A drum of 480 mm is turned by a pinion under its rear. This part gives the drum its teeth. Origin at the drum's centre, y back along the axis.
- Drum: dome of R240 about y = 20. Six bosses at radius 182, every 60° from the horizontal, end at y = 189 and take 2.9 mm screws. A 3.7 mm pin at 30° reaches y = 192.
- Pinion: module 2.5, 16 teeth, 20°, shifted +0.3; 46.5 mm over the tips, roots at radius 16.75, teeth 4.2 mm thick at the pitch circle; y 175.5 to 193.5; axis 220 mm below the drum's.
- Ratio 10:1.
- The drum may ride 1.5 mm low or 1 mm high.
- Housing: R205 all round, back wall at y = 198.
- Two position magnets, 10 x 3 mm, at radius 186, at 270° and 110°, rear faces at y = 195.
- 12.5 N m, 25 at peak; litter dust.
- Needed: 50,000 a year.

Ten times 16 teeth makes 160, on a pitch circle of 400 mm. Cutting such a ring would be dear, so it is moulded whole in ABS.

At peak the teeth carry 25 / 0.2 = 125 N. With the load at the tip of a 6.5 mm tooth, 15 mm wide and on average 5.6 mm thick at its root, the stress is 6 x 125 x 6.5 / (15 x 5.6²) = 10 MPa, well within ABS.

The profile is shifted by −0.3 to match the pinion. Roots are 1.5 mm deeper than the pinion's tips need, and the teeth are thinned to leave 0.9 mm of backlash besides the draft, so a low-riding drum or a little grit doesn't jam the mesh.

Inside the teeth a skirt runs forward and ends 0.2 mm off the dome, which centres the ring. A 3 mm web lies on the bosses, with six screw holes and one for the pin. Two cups hold the magnets, and a 3 mm bead stiffens the bore.

CAD program (FreeCAD, mm):

```python
"""Ring gear."""

import math
import FreeCAD as App
import Part
from FreeCAD import Vector


def sin(degrees):
    return math.sin(math.radians(degrees))


def cos(degrees):
    return math.cos(math.radians(degrees))


def tan(degrees):
    return math.tan(math.radians(degrees))


def polar(r, degrees):
    """(x, z) about the drum's axis, anticlockwise from three o'clock."""
    return r * cos(degrees), r * sin(degrees)


def leg(hypotenuse, *others):
    return math.sqrt(hypotenuse**2 - sum(v * v for v in others))


DRAFT = 0.6  # ribs, bosses and hidden walls
WALL_T = 2.4
RIB_T = 1.6
CLEAR_D = 3.4  # for ISO 7049 ST2.9 thread-forming screws
PLAY = 0.3  # running and slip fits
DRUM_R = 240
BAND = 20  # half the straight band between the two domes
RING_SCREW_ANGLES = range(0, 360, 60)
GEAR_SCREW_R, GEAR_SEAT_Y = 182, 189
CLOCK_ANGLE, CLOCK_D = 30, 4  # pin that clocks the ring gear
RING_GAP = 0.2  # over the shells
MODULE = 2.5
GEAR_TEETH = 160
PRESSURE_ANGLE = 20
SHIFT, ROOT_CLEAR = 0.3, 1.5  # deep roots and thin teeth: the drum may lie 1.5 low or 1 high on its rollers
GEAR_BACKLASH = 0.65
GEAR_W, GEAR_WEB_T, SKIRT_R, GEAR_BORE_R = 15, 3, 194.6, 169
GEAR_BACK_Y = GEAR_SEAT_Y + GEAR_WEB_T
MAGNET_D, MAGNET_T, MAGNET_R = 10, 3, 186
DUMP_TURN = 160
MAGNET_ANGLES = (270, 270 - DUMP_TURN)  # home north out, dump south out

UP, DOWN = Vector(0, 1, 0), Vector(0, -1, 0)


def ring_place(r, angle, y):
    x, z = polar(r, angle)
    return Vector(x, y, z)


def rod(start, way, d, length, draft=0):
    """A round from start along way, widening by its draft."""
    if draft:
        return Part.makeCone(d / 2, d / 2 + length * tan(draft), length, start, way)
    return Part.makeCylinder(d / 2, length, start, way)


def boss(end, way, length, d, hole):
    """A cored boss from its free end toward the wall that carries it."""
    return rod(end, way, d, length, DRAFT).cut(rod(end, way, hole, length))


def gear_outline(teeth, shift, backlash, relief, start, y):
    """Involute teeth, the first at the angle start; relief takes the draft off all round."""
    pitch = MODULE * teeth / 2
    base = pitch * cos(PRESSURE_ANGLE)
    tip = pitch + MODULE * (1 + shift) - relief
    root = pitch - MODULE * (1 - shift) - ROOT_CLEAR - relief
    thickness = MODULE * (math.pi / 2 + 2 * shift * tan(PRESSURE_ANGLE)) - backlash - 2 * relief

    def half_angle(r):
        roll = math.acos(base / r)
        return math.degrees(thickness / (2 * pitch) + tan(PRESSURE_ANGLE) - math.radians(PRESSURE_ANGLE) - math.tan(roll) + roll)

    radii = (root, (root + tip) / 2, tip)
    edges = []
    for k in range(teeth):
        middle = start + 360 * k / teeth
        rise = [ring_place(r, middle - half_angle(r), y) for r in radii]
        fall = [ring_place(r, middle + half_angle(r), y) for r in radii[::-1]]
        following = ring_place(root, middle + 360 / teeth - half_angle(root), y)
        edges += [
            Part.Arc(*rise).toShape(),
            Part.LineSegment(rise[-1], fall[0]).toShape(),
            Part.Arc(*fall).toShape(),
            Part.LineSegment(fall[-1], following).toShape(),
        ]
    return Part.Wire(edges)


seat = DRUM_R + RING_GAP
front = BAND + leg(seat, SKIRT_R - 1.4)

# Web and skirt: both end close on the shells and centre the ring
gear = rod(Vector(0, front, 0), UP, 2 * (SKIRT_R - 0.3), GEAR_BACK_Y - front, DRAFT)
gear = gear.cut(rod(Vector(0, GEAR_SEAT_Y, 0), DOWN, 2 * (SKIRT_R - WALL_T - 0.3), GEAR_SEAT_Y - front, DRAFT))
gear = gear.cut(Part.makeSphere(seat, Vector(0, BAND, 0), UP))
for angle in RING_SCREW_ANGLES:
    gear = gear.cut(rod(ring_place(GEAR_SCREW_R, angle, GEAR_BACK_Y), DOWN, CLEAR_D, GEAR_WEB_T))
gear = gear.cut(rod(ring_place(GEAR_SCREW_R, CLOCK_ANGLE, GEAR_BACK_Y), DOWN, CLOCK_D + PLAY, GEAR_WEB_T))

# A bead and the magnets' cups stand as high as the screw heads
bead_top = Vector(0, GEAR_BACK_Y + MAGNET_T, 0)
gear = gear.fuse(rod(bead_top, DOWN, 2 * (GEAR_BORE_R + WALL_T), MAGNET_T, 1))
gear = gear.cut(rod(bead_top, DOWN, 2 * GEAR_BORE_R, MAGNET_T + GEAR_WEB_T, 1))
for angle in MAGNET_ANGLES:
    gear = gear.fuse(boss(ring_place(MAGNET_R, angle, GEAR_BACK_Y + MAGNET_T), DOWN, MAGNET_T, MAGNET_D + 2 * RIB_T, MAGNET_D + 0.1))

outlines = [
    gear_outline(GEAR_TEETH, -SHIFT, GEAR_BACKLASH, depth * tan(DRAFT), 180 / GEAR_TEETH, GEAR_BACK_Y - depth)
    for depth in (0, GEAR_W)
]
toothed = Part.makeLoft(outlines, True, True)
toothed = toothed.cut(rod(Vector(0, GEAR_BACK_Y, 0), DOWN, 2 * (SKIRT_R - 1), GEAR_W))

result = gear.fuse(toothed).removeSplitter()
Part.show(result)
```
